Sheet covers round a lift's mast are held at both ends by brackets, two at the foot and two at the head. Each stands on a flat plate with two M6 threads, 100 mm apart and 32 mm from the cover's inner face. It must offer the cover two M5 threads, 160 mm apart and 21 mm from the plate, that can be reached from outside only. At the head the carriage may come within 15 mm of the plate, and there it reaches to 10 mm from the cover. A person who leans on the cover pushes with 200 N. Make one design fit all four places. That makes 800 a year.

An angle does it: one leg on the plate, the other against the cover. I fold it from 3 mm S235, 184 mm long, which leaves 12 mm beyond the outer threads. Its holes are symmetrical, so it fits at the foot and, turned over, at the head.

The upright leg is 32 mm high and, with its nuts, keeps within 5 mm of the cover, clear of the carriage that passes at 10 mm. The foot is 3 mm thick, and with low screw heads it stays under 7 mm of the 15 mm allowed. It is 48 mm long, so the M6 holes have 16 mm behind them.

With 200 N at 21 mm the bend sees about 4 N m on 184 x 3² / 6 = 276 mm³, some 15 MPa. Nobody can hold a nut behind a closed cover, so the upright gets 6.4 mm holes for M5 clinch nuts. The piece is laser cut, folded, tumbled and zinc plated.

The part in build123d (millimetres):

```python
"""Cleat."""

import math
from build123d import *

PLATE = 3
CLEAR = {3: 3.4, 4: 4.5, 5: 5.5, 6: 6.6, 8: 9, 10: 11, 12: 13}  # ISO 273 clearance holes
CLINCH = {4: (5.4, 7.9, 2), 5: (6.4, 8.7, 2), 6: (8.7, 11, 4)}  # shank, body, height
CLEAT_L, CLEAT_FOOT, CLEAT_H, CLEAT_BOLT, CLEAT_SCREW = 184, 48, 32, (32, 50), (80, 21)
CUT = Mode.SUBTRACT
XZ = Plane.XZ  # its normal is -y


def both(half):
    return -half, half


def rod(d, span, axis="z", at=((0, 0),), mode=Mode.ADD):
    """Cylinders along an axis; at holds their other two coordinates."""
    mid = sum(span) / 2
    with Locations(*({"x": (mid, u, v), "y": (u, mid, v), "z": (u, v, mid)}[axis] for u, v in at)):
        Cylinder(d / 2, abs(span[1] - span[0]), rotation={"x": (0, 90, 0), "y": (90, 0, 0), "z": (0, 0, 0)}[axis], mode=mode)


def holes(d, span, axis="z", at=((0, 0),)):
    rod(d, span, axis, at, CUT)


def polar(r, degrees, centre=(0, 0)):
    return centre[0] + r * math.cos(math.radians(degrees)), centre[1] + r * math.sin(math.radians(degrees))


def heading(a, b):
    return math.degrees(math.atan2(b[1] - a[1], b[0] - a[0]))


def corners(points):
    """Each point of a line, with the heading that arrives there and the turn to the left."""
    ways = [heading(a, b) for a, b in zip(points, points[1:])]
    return [(p, a, (b - a + 180) % 360 - 180) for p, a, b in zip(points, [ways[0], *ways], [*ways, ways[-1]])]


def beside(points, left):
    return [polar(left / math.cos(math.radians(turn / 2)), way + turn / 2 + 90, p) for p, way, turn in corners(points)]


def folded(plane, points, t, span, radii=None):
    """Bent sheet, t thick to the left of a line of points. The inside radii are t unless given."""
    radii = [0, *(radii or [t] * (len(points) - 2)), 0]
    with BuildSketch(plane.offset(span[0])) as section:
        with BuildLine():
            for left in (0, t):
                last = None
                for (p, way, turn), inside in zip(corners(beside(points, left)), radii):
                    r = inside + (t - left if turn > 0 else left)
                    setback = r * math.tan(math.radians(abs(turn) / 2))
                    start, end = polar(-setback, way, p), polar(setback, way + turn, p)
                    if last:
                        Line(last, start)
                    if inside:
                        RadiusArc(start, end, -r if turn > 0 else r)
                    last = end
            for k in (0, -1):
                Line(points[k], beside(points, t)[k])
        make_face()
    extrude(section.sketch, span[1] - span[0], dir=plane.z_dir)


with BuildPart() as part:
    folded(XZ, [(-CLEAT_FOOT, 0), (0, 0), (0, CLEAT_H)], PLATE, both(CLEAT_L / 2))
    holes(CLEAR[6], (0, PLATE), at=[(-CLEAT_BOLT[0], y) for y in both(CLEAT_BOLT[1])])
    holes(CLINCH[5][0], (-PLATE, 0), "x", [(y, CLEAT_SCREW[1]) for y in both(CLEAT_SCREW[0])])

result = part.part
```
